A flat gearbox turns the right side brush of a floor robot, and this part closes its top and carries the motor. Seen from above, with the brush spindle at (0, 0), the intermediate gear turns on a fixed 2 mm pin at (−19.2, −3.4) and the motor shaft is at (−17.8, −22.8). The box is open at the top, with walls 1.6 mm thick. At the rim its outside follows circles of 19.3 mm radius round the spindle and the pin and of 13.6 mm round the motor shaft, and it has an ear 1.6 mm thick, flush with the rim, at each chassis screw. The pin ends 1.4 mm above its rim. The spindle has a 3 mm journal that ends 2.2 mm above the rim, with a shoulder 0.2 mm below it that pushes up when the robot is set down on its brush. The motor is 24.4 mm in diameter with a 6.4 mm boss and two M2.5 holes on 17 mm centres. Screws of 2.6 mm at (−36, 12.5), (0.5, −22.8) and (−7.5, 22) go down into the chassis. The spindle delivers up to 0.05 N m, in dust. Yearly need: 100,000.

What matters is that three gear axes stay at their distance, so motor seat, pin seat and journal bearing are all moulded into one 1.6 mm plate of PA6-GF30. At 0.05 N m the last mesh pushes with 0.05/0.0165 = 3 N, which the plate takes easily.

The motor's boss centres in a 6.5 mm hole, and its screws pass 2.8 mm holes. The pin sits in a blind post 4.6 mm wide that stands 1 mm above the plate, so the pin can't work out.

The journal runs in a plain 3.25 mm hole through the plate, and the underside round it takes the shoulder's thrust.

A lip 0.6 mm deep drops inside the box wall with 0.15 mm to spare; it locates the cover and makes dust turn a corner, save in two gaps about 6 mm long that clear the heads of the motor's screws; there only the flat joint keeps dust out. Three ears take the long screws, which clamp cover and box to the chassis together, so the joint needs no screws of its own.

CAD program (FreeCAD, mm):

```python
"""Right brush cover, in its place on the box: the spindle's axis is x = y = 0, and z = 0 is the box's underside, 11.4 below its rim."""

import math
import FreeCAD as App
import Part
from FreeCAD import Vector

THIN = 1.6
PLAY = 0.25  # between moulded faces that slide
CLEAR_D = 3.0
BOSS_D = 5.6
MODULE = 0.5
PINION = 12
SHIFT = 0.3
BRUSH_TEETH = (66, 66)
CASE_H = 13.0
CASE_PAD = 0.3
GEAR_ROOM = 0.85
PIN_SEAT = 2.06
CAN_BOSS_D = 6.4
CAN_SCREWS = 17.0
BRUSH_BEND = (190.0, 274.0)
BRUSH_EARS = [(-36.0, 12.5), (0.5, -22.8), (-7.5, 22.0)]
JOURNAL_D = 3.0


def polar(r, degrees, about=(0, 0)):
    return (about[0] + r * math.cos(math.radians(degrees)), about[1] + r * math.sin(math.radians(degrees)))


def centres(teeth):
    return MODULE * (PINION + teeth) / 2


def tip_r(teeth):
    return MODULE * (teeth / 2 + 1 - SHIFT)


RIM_TOP = CASE_H - THIN
BRUSH_PIN = polar(centres(BRUSH_TEETH[1]), BRUSH_BEND[0])
BRUSH_MOTOR = polar(centres(BRUSH_TEETH[0]), BRUSH_BEND[1], BRUSH_PIN)


def link(a, b, width, z0, z1):
    """A bar with round ends on two points."""
    a, b = Vector(a[0], a[1], z0), Vector(b[0], b[1], z0)
    along = (b - a).normalize() * (width / 2)
    side = Vector(-along.y, along.x, 0)
    outline = [
        Part.LineSegment(a - side, b - side),
        Part.Arc(b - side, b + along, b + side),
        Part.LineSegment(b + side, a + side),
        Part.Arc(a + side, a - along, a - side),
    ]
    wire = Part.Wire([curve.toShape() for curve in outline])
    return Part.Face(wire).extrude(Vector(0, 0, z1 - z0))


def posts(points, d, z0, z1):
    """Round posts of diameter d from z0 up to z1."""
    return [Part.makeCylinder(d / 2, z1 - z0, Vector(x, y, z0)) for x, y in points]


def lead_in(point, d, z, size=0.3):
    """A chamfer at the mouth of a hole that runs up from z."""
    tip, height = d / 2 - 0.1, size + 0.2
    return Part.makeCone(tip + height, tip, height, Vector(point[0], point[1], z - 0.1))


O = [(0, 0)]


def can_screws(at, heading):
    return [polar(CAN_SCREWS / 2, heading + turn, at) for turn in (90, -90)]


def motor_seat(at, heading, z0, z1):
    return posts([at], CAN_BOSS_D + 0.1, z0, z1) + posts(can_screws(at, heading), 2.8, z0, z1)


def brush_outline(z0, z1, grow=0.0):
    """Round both gears and the motor; grow 0 is the outside of the case."""
    gear_r = tip_r(BRUSH_TEETH[0]) + GEAR_ROOM + THIN + grow
    gears = posts([(0, 0), BRUSH_PIN], 2 * gear_r, z0, z1)
    motor = posts([BRUSH_MOTOR], 2 * (13.6 + grow), z0, z1)
    return gears[0].multiFuse(gears[1:] + motor).removeSplitter()


def brush_ears(z0, z1):
    near = lambda ear: min(((0, 0), BRUSH_PIN), key=lambda axis: math.dist(axis, ear))
    return [link(ear, near(ear), BOSS_D + 1, z0, z1) for ear in BRUSH_EARS]


cover = brush_outline(RIM_TOP, CASE_H).multiFuse(brush_ears(RIM_TOP, CASE_H)).removeSplitter()

lap = brush_outline(RIM_TOP - 0.6, RIM_TOP, -THIN - 0.15)
lap = lap.cut(brush_outline(RIM_TOP - 0.6, RIM_TOP, -THIN - 1.15))
for screw in posts(can_screws(BRUSH_MOTOR, BRUSH_BEND[1]), 8, RIM_TOP - 0.6, RIM_TOP):
    lap = lap.cut(screw)

cover = cover.multiFuse(lap.Solids + posts([BRUSH_PIN], 4.6, RIM_TOP - CASE_PAD, CASE_H + 1)).removeSplitter()

holes = posts([BRUSH_PIN], PIN_SEAT, RIM_TOP - 1, CASE_H)
holes.append(lead_in(BRUSH_PIN, PIN_SEAT, RIM_TOP - CASE_PAD))
holes += posts(O, JOURNAL_D + PLAY, RIM_TOP - 1, CASE_H)
holes += posts(BRUSH_EARS, CLEAR_D, RIM_TOP, CASE_H)
holes += motor_seat(BRUSH_MOTOR, BRUSH_BEND[1], RIM_TOP, CASE_H)
for hole in holes:
    cover = cover.cut(hole)

result = cover
Part.show(result)
```
